A robot's wrist tilts between two prongs, and on one side it needs a hollow journal that also houses a small drive shaft. Distances count outward from the wrist's cheek, which has a 37 mm bore and four M3 threads on a 43.5 mm circle. The prong holds a ball bearing 50 × 65 × 7 at 8 to 15 mm, and an oil seal for a 50 mm shaft at 1 to 7 mm. The drive shaft runs in two bearings 8 × 22 × 7, at 12 to 19 and 22 to 29 mm. On its inner end sits a bevel gear about 27 mm across, whose teeth reach out to 5 mm and whose 11 mm hub follows. A pulley turns from 30 mm outward. The journal bears about 250 N, and the drive shaft's bearings up to 550 N. One is fitted in each of 400 robots a year.

Everything here is round and shares one axis, so the part is turned from C45.

A spigot of 36.98 mm, 2 mm long, centres it in the cheek. The journal is 50.012 mm, so that the bearing's inner ring sits tight and the seal's lip runs on the same surface. At 15 mm a shoulder of 54.5 mm stops the ring.

Inside, a recess of 34 mm, 5.5 mm deep from the cheek, clears the gear's teeth. Beyond it lie the two 22 mm seats, with a lip of 19 mm bore and 3 mm width between them. The lip locates both outer rings, but it also means that the seats are bored from opposite ends, in two holdings. Their alignment has to be checked.

The part ends at 29 mm, only 1 mm from the pulley. The four screws are therefore sunk by 6 mm, which puts the M3 heads 3 mm below the end face.

CAD program (CadQuery, mm):

```python
"""Trunnion. Carries the wrist in the left prong, and the cross shaft inside it."""

import cadquery as cq

TIGHT = 0.012
CLEARANCE = {3: 3.4, 4: 4.5, 5: 5.5, 6: 6.6, 8: 9, 10: 11, 12: 13.5, 16: 18}
COUNTERBORE = {3: 6.5, 4: 8, 5: 10, 6: 11, 8: 15, 10: 18, 12: 20, 16: 28}

PAD_X = 56
SUPPORT_BEARING = (50, 65, 7)
CHEEK_X = 41
J6_MODULE = 0.8
J6_TEETH = (15, 65)
PINION_X = J6_MODULE * sum(J6_TEETH) / 2
CROSS_BEARING = (8, 22, 7)
MITRE_BACK = 19.5
MITRE_SHIM = (6, 8, 0.5)  # chosen from 0.3 to 0.7 in steps of 0.01
PINION_TOP = -MITRE_BACK - MITRE_SHIM[2]
BEVEL_ROOM_D = 37
GEAR_BACK = PINION_X - PINION_TOP - CHEEK_X  # from the cheek to the cross shaft's collar
CROSS_COLLAR, CROSS_SPACER = (11, 1), (8.1, 12, 3)
CROSS_Z = [GEAR_BACK + CROSS_COLLAR[1] + k * (CROSS_BEARING[2] + CROSS_SPACER[2]) for k in (0, 1)]  # where its bearings begin
TRUNNION_END, CROSS_SEAT, TRUNNION_D = CROSS_Z[1] + CROSS_BEARING[2], CROSS_BEARING[1], SUPPORT_BEARING[0] + TIGHT

# (diameter, z)
TRUNNION_PROFILE = [
    (34, -2),
    (BEVEL_ROOM_D - 0.6, -2),
    (BEVEL_ROOM_D - 0.02, -1.7),
    (BEVEL_ROOM_D - 0.02, 0),
    (TRUNNION_D - 1.2, 0),
    (TRUNNION_D, 1.5),
    (TRUNNION_D, PAD_X - CHEEK_X),
    (54.5, PAD_X - CHEEK_X),
    (54.5, TRUNNION_END),
    (CROSS_SEAT + 0.6, TRUNNION_END),
    (CROSS_SEAT, TRUNNION_END - 0.3),
    (CROSS_SEAT, CROSS_Z[1]),
    (19, CROSS_Z[1]),
    (19, CROSS_Z[1] - CROSS_SPACER[2]),
    (CROSS_SEAT, CROSS_Z[1] - CROSS_SPACER[2]),
    (CROSS_SEAT, 6.5),
    (CROSS_SEAT + 2, 5.5),
    (34, 5.5),
]

trunnion = (
    cq.Workplane("XZ")
    .polyline([(d / 2, z) for d, z in TRUNNION_PROFILE])
    .close()
    .revolve(360, (0, 0, 0), (0, 1, 0))
)

# Clearance holes, counterbored from the end
trunnion = (
    trunnion.faces(">Z")
    .workplane(origin=(0, 0, 0))
    .polarArray(43.5 / 2, 45, 360, 4)
    .cboreHole(CLEARANCE[3], COUNTERBORE[3], 6)
)

result = trunnion
```
